In our vacuum valves a metal bellows seals the stem. Please design the piece that joins the bellows' lower end to the valve body, leak tight; 90 a year, three per machine.

Put z = 0 on the body's ledge, which lies in a 14 mm bore. An O-ring, 10 x 1 mm, sits there in a recess 12.6 mm across and 0.75 deep; vacuum pulls it inward, toward a 10 mm hole. The bellows is 10.5 mm outside and 5.5 mm inside, of 0.06 mm leaves, and starts at z = 3.3. A 5 mm stem slides through the middle.

The bonnet screws down from above with 2.5 kN. Its nose, 13.5 mm outside and 11 mm inside, lands at z = 2, and two dogs 11.2 mm apart reach down to z = 1. They must turn your piece with the bonnet, or the bellows is wrung. Ethanol vapour passes through.

Joining 0.06 mm leaves to a solid ring is the hard part: the ring would draw the heat away and the leaves would burn first. So the top ends in a rim only 0.3 mm thick, as wide as the bellows, on an 8.5 mm neck. The two edges lie face to face and a laser fuses them from outside.

Below is a 13.8 mm disc, 2 mm thick, clamped between bonnet and ledge. Its narrowest bearing, outside the O-ring's recess, has 20.6 mm², so 2.5 kN gives 121 MPa, which 316L bears. A 10 mm spigot, 0.7 mm deep, stands inside the O-ring and holds it against the vacuum.

Two flats 11.1 mm apart fit the bonnet's dogs with 0.1 mm of play. They start at z = 0.9, so the dogs never touch bottom and the nose carries the force.

The bore is 5.2 mm, clear of the stem. All but the flats is turned.

The model, in CadQuery:

```python
"""Weld ring. Its thin rim is as wide as the bellows: the two are pressed face to face, and the beam fuses their edges from outside,
in a jig that lines its flats up with those of the stem's hexagon, which the bonnet guides. It lands on the body's ledge with the gasket squeezed by a quarter;
its spigot holds the gasket against the vacuum."""

import cadquery as cq

FINE_EDGE = 0.2
GASKET_BORE = 10
GASKET_SPIGOT = 0.7
WELD_RING_T = 2
WELD_RING_D = 13.8
WELD_RING_BORE = 5.2
WELD_RING_AF = 11.1
WELD_RING_FLATS = 1.1
BELLOWS_D = 10.5
RIM_T, RIM_NECK_D, RIM_NECK_L = 0.3, 8.5, 1  # the weld rim and its neck


def flats(af, z0, z1):
    """What the mill takes off for the two flats that the bonnet's dogs turn."""
    return (
        cq.Workplane("XY", origin=(0, 0, z0))
        .pushPoints([(0, af), (0, -af)])
        .rect(2 * af, af)
        .extrude(z1 - z0)
    )


top = WELD_RING_T + RIM_NECK_L + RIM_T
spigot = cq.Workplane("XY").circle(GASKET_BORE / 2).extrude(-GASKET_SPIGOT)
neck = cq.Workplane("XY").circle(RIM_NECK_D / 2).extrude(top)
rim = cq.Workplane("XY", origin=(0, 0, top - RIM_T)).circle(BELLOWS_D / 2).extrude(RIM_T)

result = (
    cq.Workplane("XY")
    .circle(WELD_RING_D / 2)
    .extrude(WELD_RING_T)
    .faces("<Z")
    .edges()
    .chamfer(FINE_EDGE / 2)
    .union(spigot)
    .union(neck)
    .union(rim)
    .faces(">Z")
    .workplane(origin=(0, 0, top))
    .hole(WELD_RING_BORE)
    .faces("<Z")
    .edges()
    .chamfer(FINE_EDGE)
    .cut(flats(WELD_RING_AF, WELD_RING_T - WELD_RING_FLATS, top))
)
```
